- Keeps falling food and hot oil off the drawer slide of a serving tray; one on each side of the bay.
- Datum: the slide's centreline on the bay wall. Distances are out from the wall, and heights are above or below the centreline.
- Slide: 12.7 mm thick, reaching 17.5 mm up. It runs from 10 to 610 mm behind the front of the bay.
- The tray's side wall stands just beyond the slide. Its inner face is 13.9 mm out and its top 18 mm up.
- The tray's rear wall, 12 mm up, must pass beneath when the tray is pulled forward 450 mm.
- A lift-out drain plate has finger tabs 30 mm out from the wall; they must come straight up past the cover.
- The bay is 722 mm deep, and is hosed and wiped.
- We need 600 a year.

Food must fall into the tray, so the cover has to reach over the tray's side wall and then turn down inside it. A 1 mm strip of stainless 304 with a single fold does both.

The strip's underside lies 22 mm above the slide's centre, 4 mm clear of the tray's side wall. It reaches 24 mm from the bay wall, which leaves 6 mm to the drain plate's tabs. The lip ends 14 mm above the centre: 4 mm below the top of the side wall, so splashes have no straight way to the slide, yet 2 mm above the tray's rear wall when that passes under.

It is 712 mm long and runs to the back of the bay, starting 10 mm behind the front, where the slide does. A cover that started 85 mm behind the front would leave the first 75 mm of the slide open to falling food and hot oil. The straight edge is welded to the wall, which leaves no screws to clean round. Hands meet the other cut edges when they wipe the bay or lift out the drain plate, and sharp ones could cut them: these edges are broken by 0.2 mm after folding.

CAD program (FreeCAD, mm):

```python
"""Slide cover. Its straight edge lies on x = 0, the bay wall; the lip hangs inside the tray.
z = 0 is the strip's underside, 22 mm above the slide's centreline, and y = 0 the middle of its length."""

import math
import FreeCAD as App
import Part
from FreeCAD import Vector

SKIN = 1  # cabinet sheet
EDGE_BREAK = 0.2  # brushed on the cut edges that a hand meets, after cutting and folding
STEP_Y = 722
SLIDE_COVER_W, SLIDE_COVER_START = 24, 10  # it starts where the slide does
LIP_Z = -8

length = STEP_Y - SLIDE_COVER_START
y = -length / 2

# Section of the folded sheet, with inside radius SKIN
bend = Vector(SLIDE_COVER_W - 2 * SKIN, y, -SKIN)
diagonal = Vector(math.sqrt(0.5), 0, math.sqrt(0.5))
across, up = Vector(SKIN, 0, 0), Vector(0, 0, SKIN)

lip_outside = Vector(SLIDE_COVER_W, y, LIP_Z)
lip_inside = Vector(SLIDE_COVER_W - SKIN, y, LIP_Z)
wall_top = Vector(0, y, SKIN)
wall_bottom = Vector(0, y, 0)

section = Part.Wire([
    Part.LineSegment(lip_outside, bend + across * 2).toShape(),
    Part.Arc(bend + across * 2, bend + diagonal * (2 * SKIN), bend + up * 2).toShape(),
    Part.LineSegment(bend + up * 2, wall_top).toShape(),
    Part.LineSegment(wall_top, wall_bottom).toShape(),
    Part.LineSegment(wall_bottom, bend + up).toShape(),
    Part.Arc(bend + up, bend + diagonal * SKIN, bend + across).toShape(),
    Part.LineSegment(bend + across, lip_inside).toShape(),
    Part.LineSegment(lip_inside, lip_outside).toShape(),
])
cover = Part.Face(section).extrude(Vector(0, length, 0))


def is_cut_edge(edge):
    """True for an edge of the sheet's outline, but not for the short ones across its thickness."""
    centre = edge.CenterOfMass
    at_end = abs(abs(centre.y) - length / 2) < 1e-4
    at_lip = abs(centre.z - LIP_Z) < 1e-4
    return at_end != at_lip


edges = [e for e in cover.Edges if is_cut_edge(e) and e.CenterOfMass.x > SKIN]  # all but the edge on x = 0, which is welded
cover = cover.makeChamfer(EDGE_BREAK, edges)

result = cover
Part.show(result)
```
